The motor in a robot arm's elbow is reached through the open end of a cast drum, and this piece closes that end against cardboard dust and knocks from cartons. The drum's machined face is 152 mm across outside and its mouth 121 mm, with six M4 threads evenly spaced on a 138 mm circle about the same centre. Nothing inside comes near the face. The piece comes off whenever the motor's plugs or brake are looked at, has to match the white painted arm, and is needed 200 times a year.

A flat disc does this job, since nothing inside needs extra depth. I cut it by laser from 3 mm 5052 sheet, then deburr and paint it. A pressed or moulded lid would need a tool for 200 pieces a year and close the drum no better.

The diameter is 150 mm, so the edge stays 1 mm inside the drum's and can't catch a carton. It overlaps the mouth by 14 mm all round. Six holes of 4.5 mm sit on the 138 circle, with 3.75 mm of metal outside them.

The screws are 69 mm apart. At 3 mm the sheet stays flat between them on the machined face and stands up to knocks. The holes are evenly spaced, so the disc fits in any of six positions and either way round until it is painted.

CAD program (OpenSCAD, mm):

```openscad
// Elbow cover.

$fn = 192;

CLEAR = 4.5;  // M4
ROUND_COVER_T = 3;
ELBOW_COVER_D = 150;
ELBOW_COVER_PCD = 138;
ELBOW_COVER_HOLES = 6;
eps = 0.01;

module bolt_ring(pcd, count, start = 0) {
    for (i = [0 : count - 1])
        rotate([0, 0, start + i * 360 / count])
            translate([pcd / 2, 0, 0])
                children();
}

module cover() {
    difference() {
        cylinder(d = ELBOW_COVER_D, h = ROUND_COVER_T);
        bolt_ring(ELBOW_COVER_PCD, ELBOW_COVER_HOLES, 30)
            translate([0, 0, -eps])
                cylinder(d = CLEAR, h = ROUND_COVER_T + 2 * eps);
    }
}

cover();
```
